The 452 N bell jar of a vacuum coater hangs from its hoist by a stainless lug with a foot 30 mm wide and 60 mm high, and this part carries the lug's load into the jar's polished 304L shell, which is 480 mm outside, 3 mm thick and under vacuum within. Up to 20 kg of fittings, or 196 N, can hang in the jar from its lid. The lug hangs on a ball 268 mm from the shell's axis, and the jar leans on stops 331 mm lower, so the ball lifts with up to 452 + 196 = 648 N and pulls outward with 648 × 268/331 = 525 N. The hoist arm's side walls, 26 to 29 mm to each side of the lug's middle, end in a plane 243.6 mm from the shell's axis and must stay clear; we need 30 a year.

A 30 mm lug welded straight to a 3 mm vacuum wall would load a small patch of it, and its weld could open a leak. This pad lies between them, so the lug's weld ends in the pad.

It is 304L, cut from 3 mm plate and rolled to the shell's 240 mm radius. The same steel as the shell welds to it by TIG and is polished with it, without paint.

The pad is 100 mm high and spans 24°, which is 102 mm round its outside. Its edge gives about 400 mm of weld to the shell, against 180 mm round the lug's foot, and some 35 mm of plate lies on each side of the lug.

The arm limits the thickness. At 26 mm from the middle, the 3 mm pad's face lies 241.6 mm out, about 2 mm clear of the arm's end. A 5 mm pad would reach 243.6 mm there and touch it.

CAD program (CadQuery, mm):

```python
"""Lifting pad."""

import cadquery as cq

JAR_R = 240
PAD_T = 3
PAD_Z = (1546, 1646)
PAD_ANGLE = 24

result = (
    cq.Workplane("XZ")
    .moveTo(JAR_R, 0)
    .rect(PAD_T, PAD_Z[1] - PAD_Z[0], centered=False)
    .revolve(PAD_ANGLE, (0, 0, 0), (0, 1, 0))
    .rotate((0, 0, 0), (0, 0, 1), -PAD_ANGLE / 2)
)
```
